- Carries an emergency stop button beside a tilting touchscreen, 120 a year.
- Datum: the middle of the screen's 75 × 75 mm hole pattern for M4 screws, with y toward the button.
- Behind it lie the feet of two hinge ears, each 95 mm long in x and reaching from 26.6 to 46 mm either side of the middle.
- The button's centre is at x = 10, y = 166 mm. It has an M16 thread, a nut behind, and a head 30 mm across.
- The screen's edge is at y = 145.
- Between plate and screen lies a plastic tray, 10 mm thick. Its bed for the plate is 4.76 mm deep and leaves 0.4 mm round the outline. The four screws run from behind through ears, plate and tray into the screen's threads.
- Load: a blow of 250 N with the palm, square onto the button. It must not bend for good.
- Staff reach round it; wiped with disinfectant.

The blow bends the arm over the nearer ear, up to 166 − 26.6 = 139 mm from the button: 35 N m, which fades to nothing at the far ear. A flat plate, laser-cut from 4.76 mm S235, is weakest beside the 50 mm window between the ears. Near the window's rounded corners 48 mm of width and about 30 N m are left: 30,000 / (48 × 4.76² / 6) = 166 MPa against a yield of 235. A 3 mm plate would see over 400 and stay bent.

It lies directly on both ears and shares their four screws, so the blow presses on the nearer ear and goes into the hinge. At the far ear the plate wants to lift, and the two screws there, 64 mm from the nearer ear's inner edge, hold it by the screen's threads: up to 250 × 139 / 64 = 540 N, or 270 N each, which is little for an M4 thread engaged by 4 mm. Beyond the ears the bending falls off, so the plate tapers to 36 mm, which leaves a 3 mm rim round the button's head. The window saves about 90 g. The hole for the button is 16.4 mm. All corners are rounded by 10 mm, and the edges are tumbled before powder coating.

The part in build123d (millimetres):

```python
"""Stop button arm. It lies on the ears, and takes a blow on the button straight into the hinge."""

from build123d import *

SCREEN_STOP, STOP_ARM = (10, 166), (4.76, 36, 50)  # the stop button's centre; its steel arm: sheet, width at the end, window
EAR_BASE = (95, 46)
VESA = 75


def stop_arm_outline():
    """It spans both ears, and tapers to the button."""
    (x, y), half, end = SCREEN_STOP, EAR_BASE[0] / 2, STOP_ARM[1] / 2
    with BuildSketch() as shape:
        Polygon((-half, -half), (half, -half), (half, half), (x + end, y + end), (x - end, y + end), (-half, half), align=None)
        fillet(shape.vertices(), 10)
    return shape.sketch


def stop_arm_flat():
    with BuildSketch() as shape:
        add(stop_arm_outline())
        RectangleRounded(STOP_ARM[2], STOP_ARM[2], 10, mode=Mode.SUBTRACT)
        with GridLocations(VESA, VESA, 2, 2):
            Circle(2.5, mode=Mode.SUBTRACT)
        with Locations(SCREEN_STOP):
            Circle(8.2, mode=Mode.SUBTRACT)
    return shape.sketch


with BuildPart() as arm:
    extrude(stop_arm_flat(), amount=STOP_ARM[0], dir=(0, 0, 1))

result = arm.part
```
